Closing lid for the back of a round actuator housing, IP65, 300 a year. Stations in mm from the housing's seat face, positive outward.

The housing has a 95 bore inside the seat and a 108 recess outside it, 6 deep. Nothing may stand out of that recess, screw heads included. Six M3 × 8 on a 102 circle, from 0°, hold the lid.

A 20 mm tube, turning at 75 rpm, passes through the centre. Its ball bearing, 27 outside and 4 wide, sits from −3.2 to 0.8 and needs 0.4 of free end room outward. The lid supports it against about 115 N sideways. A 20 × 26 × 4 lip seal keeps water out.

Inside lies a circuit board, 86 across with a 27.5 hole, its front at −5 and its back at −3.4; plugs on it reach 0.9. The lid must come off again by hand tools, although it sits sunk in the housing.

Flush is the hard part. The rim is 3 mm thick, so the M3 heads, 3 mm high, end level with the housing. Inside the screw circle a 94 mm crown rises the full 6 mm and gives depth for the seal.

The lid is turned from 6061-T6 and anodised. Pilot and bearing seat are finished in one chucking, so the tube runs true. The pilot is 5 mm long and carries an O-ring groove, inside the screws.

A central hub, 33 mm across, holds the bearing with 3 mm of wall. A 0.8 mm lip separates bearing and seal and stands 0.4 mm behind the bearing, which gives it the end room.

Round the hub a pocket, 89 mm across and 7.5 mm deep, clears the board by 1.5 mm and its plugs by 1.6 mm, with 3.5 mm of metal left behind. Two M3 threads at 30° and 210° let the lid's own screws jack it out.

CAD program (build123d, mm):

```python
"""Rear cover. z = 0 is the inner end of its pilot, 5 mm inside the housing's seat face, and z points outward.

LENGTH and COVER_AT are measured from the actuator's front end.
"""

import math
from build123d import *

FIT = 0.03  # mean clearance of a pilot, H7/h6
BEARING_SLIP = 0.01  # H7 bore
EDGE = 0.3  # broken edge
LEAD = 0.5  # lead-in of a fit
GLAND_DEPTH = 1.15
GLAND_W = 2
CLEARANCE = {3: 3.4, 4: 4.5}
LENGTH = 138
REAR_BORE = 95
TAIL_BEARING_D = 27
COVER_AT, COVER_SKIRT_L, COVER_RIM_D, COVER_RIM_T, COVER_CROWN_D, COVER_GROOVE_Z = 127, 5, 108, 3, 94, 1.5
COVER_POCKET_D, COVER_POCKET_DEPTH, COVER_HUB_D, COVER_HUB_Z = 89, 7.5, 33, 2.3
COVER_PCD = 102
COVER_SCREWS = 6
JACK_ANGLES = [30, 210]  # two of its screws, turned in here, lift the cover out
COVER_LIP_D, COVER_LIP_T, COVER_SEAL_D, COVER_SEAL_W = 23.5, 0.8, 26, 4
COVER_L = LENGTH - COVER_AT
TAIL_SEAT_D, COVER_SEAL_Z = TAIL_BEARING_D + BEARING_SLIP, COVER_L - COVER_SEAL_W
COVER_OUTSIDE = [(REAR_BORE - FIT, 0, LEAD), (REAR_BORE - FIT, COVER_SKIRT_L), (COVER_RIM_D - 0.3, COVER_SKIRT_L, EDGE), (COVER_RIM_D - 0.3, COVER_SKIRT_L + COVER_RIM_T, EDGE),
                 (COVER_CROWN_D, COVER_SKIRT_L + COVER_RIM_T), (COVER_CROWN_D, COVER_L, LEAD)]
COVER_INSIDE = [(COVER_HUB_D + 4, 0), (COVER_HUB_D + 4, COVER_HUB_Z), (TAIL_SEAT_D, COVER_HUB_Z, LEAD), (TAIL_SEAT_D, COVER_SEAL_Z - COVER_LIP_T),
                (COVER_LIP_D, COVER_SEAL_Z - COVER_LIP_T), (COVER_LIP_D, COVER_SEAL_Z), (COVER_SEAL_D, COVER_SEAL_Z), (COVER_SEAL_D, COVER_L, LEAD)]


def polar(r, angle):
    return r * math.cos(math.radians(angle)), r * math.sin(math.radians(angle))


def evenly(count, first=0):
    return [first + 360 * k / count for k in range(count)]


def on_circle(pcd, angles, z=0, front=False):
    """Places on a bolt circle, looking out of a rear face or a front face."""
    return [Location((*polar(pcd / 2, a), z), (180 * front, 0, 0)) for a in angles]


def half_section(outside, inside):
    """The sketch that a turned piece is revolved from."""
    points = outside + inside[::-1]
    with BuildSketch(Plane.XZ) as sketch:
        with BuildLine():
            Polyline([(d / 2, z) for d, z, *_ in points], close=True)
        make_face()
        for d, z, size in (p for p in points if len(p) == 3):
            corner = sketch.vertices().sort_by_distance((d / 2, z, 0))[0]
            chamfer(corner, size) if size > 0 else fillet(corner, -size)
    return sketch.sketch


def ring_section(bore, d, z, length):
    """The sketch of a plain ring or groove."""
    return half_section([(d, z), (d, z + length)], [(bore, z), (bore, z + length)])


def gland_root(pilot):
    return pilot - 2 * GLAND_DEPTH


with BuildPart() as cover:
    revolve(half_section(COVER_OUTSIDE, COVER_INSIDE), axis=Axis.Z)
    revolve(ring_section(gland_root(REAR_BORE), REAR_BORE, COVER_GROOVE_Z, GLAND_W), axis=Axis.Z, mode=Mode.SUBTRACT)
    revolve(ring_section(COVER_HUB_D, COVER_POCKET_D, 0, COVER_POCKET_DEPTH), axis=Axis.Z, mode=Mode.SUBTRACT)
    with Locations(on_circle(COVER_PCD, evenly(COVER_SCREWS), COVER_L)):
        Hole(CLEARANCE[3] / 2)
    with Locations(on_circle(COVER_PCD, JACK_ANGLES, COVER_L)):
        Hole(3 / 2)

result = cover.part
```
